This shaft drives the short wire belt on which centres are laid. Positions are from the inner face of the rear side plate, toward the operator.

The plates are 6 mm thick with inner faces at 0 and 336. Each holds a plastic bush, bore 10, with a 1 mm flange on the inside. Six belt sprockets, bore 12, stand at 36, 76, 148, 188, 260 and 300; each has an M4 set screw 8 mm further along. Outside the front plate a chain sprocket, bore 10, runs in the plane at 356, with its set screw at 348.7. A cover closes the space at 386.5.

It turns at 16 rpm. If the belt jams, the chain brings up to 4.6 N m on a 17.2 mm radius, and the belt pulls at 19.6 mm. Crumbs, chocolate and washing water reach it. Sprockets must come off again after years of use. We build 40 a year.

Bright 304 bar, 12 mm, serves as it comes for the sprockets; only the ends are turned down to 9.95 mm for the bushes. The shoulders stand 0.3 mm off each bush flange, which locates the shaft without collars.

The jam case sets the strength. The chain pulls 4,600 / 17.2 = 268 N, 17 mm outside the front bush's middle: 47 MPa of bending in the journal. The belt pulls 235 N along the 12 mm part, about 70 MPa. Both are far under yield.

A flat 0.5 mm deep runs from 36 to 316, under all six set screws, and a second one lies under the chain sprocket. Screws bite into the flat, so their burrs stay below the round surface and the sprockets still slide off. The shaft ends at 358, just past the chain sprocket, and 1 mm outside the rear plate.

The model, in OpenSCAD:

```openscad
// Infeed shaft.

$fn = 96;

MID_X = 430;
BELT_SPACES = 5;
STRAND_PITCH = 56;
JOINT_ROWS = [for (k = [0 : BELT_SPACES]) (k - BELT_SPACES / 2) * STRAND_PITCH];
INNER_W = 336;
PLATE_T = 6;
REAR_IN = MID_X - INNER_W / 2;
FRONT_IN = MID_X + INNER_W / 2;
REAR_OUT = REAR_IN - PLATE_T;
FRONT_OUT = FRONT_IN + PLATE_T;
SPROCKET_W = 6;
HUB_L = 10;
SPROCKET_INSET = 8;
SPROCKET_X = [for (k = [0 : BELT_SPACES]) MID_X + JOINT_ROWS[k] + (k % 2 == 0 ? 1 : -1) * SPROCKET_INSET];
SHAFT_D = 12;
HUB_BORE = 10;
BUSH_RIM = 1;
JOURNAL = HUB_BORE - 0.05;
CHAIN_X = 618;
END_PLAY = 0.3;
SHOULDER = BUSH_RIM + END_PLAY;
eps = 0.01;

module block(x0, x1, y0, y1, z0, z1) {
    translate([x0, y0, z0])
        cube([x1 - x0, y1 - y0, z1 - z0]);
}

// A body of revolution about z, through [diameter, z] points.
module turned(points) {
    rotate_extrude()
        polygon([for (p = points) [p[0] / 2, p[1]]]);
}

// A shaft with a journal in each side plate.
module cross_shaft(end, back = REAR_OUT - 1) {
    start = back - REAR_IN;
    tip = end - REAR_IN;
    turned([
        [0, start],
        [JOURNAL - 1, start],
        [JOURNAL, start + 0.5],
        [JOURNAL, SHOULDER],
        [SHAFT_D, SHOULDER],
        [SHAFT_D, INNER_W - SHOULDER],
        [JOURNAL, INNER_W - SHOULDER],
        [JOURNAL, tip - 0.5],
        [JOURNAL - 1, tip],
        [0, tip]
    ]);
}

module shaft_flat(d, x0, x1) {
    block(-d, d, d / 2 - 0.5, d, x0 - REAR_IN, x1 - REAR_IN);
}

end = CHAIN_X + 2;

difference() {
    cross_shaft(end);
    shaft_flat(SHAFT_D, SPROCKET_X[0], SPROCKET_X[BELT_SPACES] + SPROCKET_W + HUB_L);
    shaft_flat(HUB_BORE, FRONT_OUT + 2, end + eps);
}
```
